A turntable swivels under a fixed plate, and one block on its rim has three tasks: trip an end switch, meet a stop, and take a lock bolt. 30 a year.

Datum: swivel axis, and the fixed plate's underside as z = 0. The turntable's flat edge is 256 from the axis, between z = -49 and -80.7. A bearing ring of 250 radius fills the space above it.

Stop heads, 30 across, hang to z = -20 at radius 273 and ±104.4°. They must be met at ±96°. Inductive switches face down at z = -3, at the same radius and ±97.75°, and must see the block's edge at ±92.5°; their range wants a 3 mm gap. An M16 bolt comes down at radius 268.7 and reaches z = -26.

At full drive torque the block hits with 14.5 kN. It is welded on before the turntable is machined.

The angles give the width. A stop centre 8.4° past the block's lies 40 mm to the side; less the head's 15 mm radius, the half width is 25. The same 25 mm edge reaches the switch at 92.5°. So the block is 50 wide.

Its top lies at z = -6, 3 mm under the switches, and its foot is flush with the turntable's underside: 74.75 high. Plate of 25.4 mm puts its middle at radius 268.7, under the lock bolt.

The stop bears between z = -6 and -20, about 36 mm above the turntable. That makes 522 N m, and 49 MPa in a section of 25.4 x 50. S355 also welds well to the turntable.

The outline is laser-cut. A 17.5 mm hole, 24 deep, is drilled into the top; the bolt enters 20 mm. Only 4 mm of wall remains inside and outside the hole, but the lock's force acts along the width, where 16 mm stand.

The model, in CadQuery:

```python
"""Stop dog, lying on its inner face: x runs along its width, y up and z outward, from the middle of that face. MOUNT_Z is the fixed plate's underside, above the floor."""

import cadquery as cq

DECK_T = 31.75
HEAVY_T = 25.4
CLEAR = {3: 3.4, 4: 4.5, 5: 5.5, 6: 6.6, 8: 9, 10: 11, 12: 13.5, 16: 17.5, 20: 21, 24: 25}
FACING = 3  # milled off each seat after welding and stress relief
MOUNT_Z = 459
TABLE_T = DECK_T - 2 * FACING
RING_H = 42
RING_STEP = 10
TURNTABLE_Z = MOUNT_Z - RING_H - RING_STEP - TABLE_T
DOG_W = 50
DOG_TOP = MOUNT_Z - 6
DOG_H = DOG_TOP - TURNTABLE_Z + FACING
LOCK_DEPTH = 24


def dowel_hole(d, depth, origin):
    """Blind, ending in the drill's point."""
    return (
        cq.Workplane("XY", origin=origin)
        .polyline([(0, 0), (d / 2, 0), (d / 2, -depth), (0, -depth - 0.3 * d)])
        .close()
        .revolve(360, (0, 0), (0, 1))
    )


dog = (
    cq.Workplane("XY")
    .rect(DOG_W, DOG_H)
    .extrude(HEAVY_T)
    .cut(dowel_hole(CLEAR[16], LOCK_DEPTH, (0, DOG_H / 2, HEAVY_T / 2)))  # takes the lock bolt
)

result = dog
```
